A servo motor stands on a robot's turntable and drives a large gear deep below it. This part links the two. Depths are from the motor's flange face, downward.

1. Motor shaft: 35 mm, from its shoulder at 6 to its end at 79, with a 10 mm key and an M12 thread in the end.
2. Gear: module 2.5, 116 teeth, from depth 171 to 193. Its axis is 175 mm from the motor's.
3. A ball bearing of 55 × 80 × 13 may be used; the housing has an 80 mm seat for it from depth 128 to 148, and below it a lip of 72 mm.
4. Everything goes in from above through that seat, mounted on the motor. The room ends at depth 202.
5. Peak torque 72 N m, reversing, up to 3,000 rpm. Grease-lubricated.
6. 300 a year.

Centre distance and gear give 24 teeth. At the pitch radius of 30 mm, 72 N m make 2,400 N, acting 182 mm below the flange. On the motor shaft alone that would be over 400 N m of bending, so the pinion uses the bearing, whose middle is 43 mm above the mesh.

It is one piece of 16MnCr5, 189 mm long, turned, hobbed and case-hardened. The 55 mm seat is ground for a press fit, with a 60 mm collar below it. Teeth are 27 mm wide and overlap the gear by 2 to 3 mm at each end. Their 65 mm tips pass the 80 mm seat and the 72 mm lip below it. The neck above them is 52 mm, below the root diameter of 53.75, so the hob runs out freely.

The shank is bored 35 mm and keyed for 55 mm; a cross hole lets the keyway tool run out. A long M12 screw from the toothed end draws the pinion onto the shaft's shoulder.

The model, in CadQuery:

```python
"""J1 pinion. Its z runs downward from the motor shaft's shoulder, 6 mm below the flange face."""

import math
import cadquery as cq

PRESS = 0.02  # of a bearing's inner ring on its ground k5 seat
CHAMFER = 0.5
MOTOR_SHAFT = 35
MOTOR_KEY = (10, 3)
GEAR_BACKLASH = 0.15
J1_MODULE, J1_PINION_TEETH = 2.5, 24
PINION_BEARING = (55, 80, 13)
J1_MOTOR_Z = 850
PINION_BEARING_Z = 705

SHOULDER_H = 6  # from a motor's flange to its shaft's shoulder
KEYWAY_L = 55  # at most
KEYWAY_REACH = MOTOR_SHAFT / 2 + MOTOR_KEY[1] + 0.3  # DIN 6885
J1_GEAR_Z = 657
J1_PINION_L = J1_MOTOR_Z - SHOULDER_H - J1_GEAR_Z + 2
TEETH_L = 27
TEETH_START = J1_PINION_L - TEETH_L
TIP_D = J1_MODULE * (J1_PINION_TEETH + 2)

PINION_SHOULDER = J1_MOTOR_Z - SHOULDER_H - PINION_BEARING_Z
OUTSIDE = [(52, PINION_SHOULDER - 15), (PINION_BEARING[0] + PRESS, 15), (60, 5), (52, TEETH_START - PINION_SHOULDER - 5), (TIP_D, TEETH_L)]
INSIDE = [(MOTOR_SHAFT, 82), (20, J1_PINION_L - 98), (26, 16)]


def contour(steps, chamfer, inside=False):
    """Points (r, z) along the steps of a turned piece."""
    way, points, z = -1 if inside else 1, [], 0
    for k, (d, length) in enumerate(steps):
        stands_out = lambda j: not 0 <= j < len(steps) or way * (d - steps[j][0]) > 0
        points += [(d / 2 - way * chamfer, z), (d / 2, z + chamfer)] if stands_out(k - 1) else [(d / 2, z)]
        z += length
        points += [(d / 2, z - chamfer), (d / 2 - way * chamfer, z)] if stands_out(k + 1) else [(d / 2, z)]
    return points


def gear_outline(module, count, start):
    """Involute teeth of 20 degrees, the first on +x."""
    pitch_r, pressure = module * count / 2, math.radians(20)
    base_r, root_r, tip_r = pitch_r * math.cos(pressure), pitch_r - 1.25 * module, pitch_r + 1.1 * module
    involute = lambda r: math.tan(math.acos(base_r / r)) - math.acos(base_r / r)
    half = lambda r: (math.pi * module / 2 - GEAR_BACKLASH) / 2 / pitch_r + involute(pitch_r) - involute(max(r, base_r))

    def at(r, k, side):
        angle = 2 * math.pi * k / count + side * half(r)
        return r * math.cos(angle), r * math.sin(angle)

    radii = [base_r + (tip_r - base_r) * f for f in (0, 0.15, 0.4, 0.7, 1)]
    wire = cq.Workplane("XY", origin=(0, 0, start)).moveTo(*at(root_r, -1, 1))
    for k in range(count):
        wire = (
            wire.lineTo(*at(root_r, k, -1))
            .lineTo(*at(base_r, k, -1))
            .spline([at(r, k, -1) for r in radii[1:]], includeCurrent=True)
            .lineTo(*at(tip_r, k, 1))
            .spline([at(r, k, 1) for r in radii[-2::-1]], includeCurrent=True)
            .lineTo(*at(root_r, k, 1))
        )
    return wire.close()


profile = contour(OUTSIDE, CHAMFER) + contour(INSIDE, CHAMFER, True)[::-1]
blank = cq.Workplane("XZ").polyline(profile).close().revolve(360, (0, 0, 0), (0, 1, 0))

gaps = (
    cq.Workplane("XY", origin=(0, 0, TEETH_START))
    .circle(TIP_D / 2 + 1)
    .extrude(TEETH_L)
    .cut(gear_outline(J1_MODULE, J1_PINION_TEETH, TEETH_START).extrude(TEETH_L))
)

keyway = cq.Workplane("XY").box(KEYWAY_REACH, MOTOR_KEY[0], KEYWAY_L, centered=(False, True, False))

# run-out of the keyway
run_out = cq.Workplane("YZ", origin=(26 - 12, 0, KEYWAY_L + 2)).circle(12 / 2).extrude(12 + 1)

result = blank.cut(gaps).cut(keyway).cut(run_out)
```
